- Brings one of ten optical filters in front of a downward-looking camera.
- Datum: the wheel's vertical axis, and the underside of the plate that it hangs from.
- Filters: 25 diameter, 3 thick, glued in. The camera's axis is 55 from the wheel's.
- Stepper shaft: 5 diameter, ending 16 below the plate; 0.07 N m, 360°/s.
- Motor screw heads, 2.5 high and 4.5 across, stand under the plate, 16.3 from the axis.
- A light baffle with a 24 mouth ends 11.5 below the plate, over the filter in use. The gap to it should be about 0.5.
- Room: another wheel comes within 80 of the axis; hoses pass 24 below the plate.
- Only filtered light may reach the camera.
- One needed each year.

Ten filters on a 55 radius stand 34 apart, so 25.2 pockets leave 8.8 of metal between them. The disc is 143 across, which gives almost 4 outside the pockets and stays 8 clear of the neighbouring wheel.

It is turned from 6061, 5 thick, with its top face 12 below the plate and so 0.5 under the baffle. Each pocket is milled 3 deep, so the glass lies flush and can't touch the baffle, on a ledge round a 22 opening.

The hub is 14 across and rises to 12 overall. It ends 5 below the plate, clear of the motor's screw heads, and gives room for an M3 set screw on the 5 mm shaft.

With its glass the wheel has about 0.0005 kg m² of inertia, so 0.07 N m brings it to 360°/s in about 0.05 s. Black anodising kills reflections round the filter.

The model, in build123d:

```python
"""Emission wheel. Z points up along its axis, from the wheel's underside, which lies 17 below the plate."""

from math import acos, sin, tan
from build123d import *

FILTERS = {"emission": ((-45, 0), 55, 10, 25), "excitation": ((62, -66), 32, 6, 20)}  # axis, radius, count, filter
FILTER_T = 5
DOWN = (Align.CENTER, Align.CENTER, Align.MAX)
CUT = Mode.SUBTRACT
FLIP = Rot(180, 0, 0)


def facing(origin, z, x=None):
    """A place whose z axis, and x axis if given, point that way."""
    return Plane(origin=origin, z_dir=z, x_dir=x).location


def ring(pcd, count, z=0, start=0, down=False):
    """Places evenly spaced on a bolt circle."""
    return [Rot(0, 0, start + 360 * k / count) * Pos(pcd / 2, 0, z) * (FLIP if down else Pos()) for k in range(count)]


def sketch(plane, corners):
    """The face inside corners (x, y) or (x, y, radius)."""
    ends = []
    for before, corner, after in zip([corners[-1], *corners], corners, [*corners[1:], corners[0]]):
        p = Vector(*corner[:2])
        u, v = (Vector(*before[:2]) - p).normalized(), (Vector(*after[:2]) - p).normalized()
        radius, half = corner[2] if len(corner) > 2 else 0, acos(max(-1, min(1, u.dot(v)))) / 2
        ends.append((p + u * radius / tan(half), p + (u + v).normalized() * (radius / sin(half) - radius), p + v * radius / tan(half)) if radius else (p,))
    with BuildSketch(plane) as face:
        with BuildLine():
            for this, following in zip(ends, [*ends[1:], ends[0]]):
                if len(this) == 3:
                    ThreePointArc(*this)
                if (this[-1] - following[0]).length > 1e-6:
                    Line(this[-1], following[0])
        make_face()
    return face.sketch


def lathe(profile, mode=Mode.ADD):
    """Revolves corners (diameter, z) or (diameter, z, chamfer) about Z."""
    corners = []
    for before, corner, after in zip([profile[-1], *profile], profile, [*profile[1:], profile[0]]):
        p = Vector(corner[0] / 2, corner[1])
        cut = [p + (Vector(q[0] / 2, q[1]) - p).normalized() * corner[2] for q in (before, after)] if len(corner) > 2 else [p]
        corners += [(q.X, q.Y) for q in cut]
    revolve(sketch(Plane.XZ, corners), Axis.Z, mode=mode)


def drilled(places, d, depth):
    """Holes that go down from the places."""
    with Locations(*places):
        Cylinder(d / 2, depth, align=DOWN, mode=CUT)


FILTER_SET = facing((0, -7.5, 8.5), (0, -1, 0))
which = "emission"

_, radius, count, glass = FILTERS[which]
with BuildPart() as wheel:
    lathe([(5, 0), (2 * radius + glass + 8, 0, 0.5), (2 * radius + glass + 8, FILTER_T, 0.5), (14, FILTER_T), (14, 12, 0.5), (5, 12)])
    drilled([FILTER_SET], 3, 7)
    drilled(ring(2 * radius, count, FILTER_T), glass - 3, FILTER_T)
    drilled(ring(2 * radius, count, FILTER_T), glass + 0.2, 3)

result = wheel.part
```
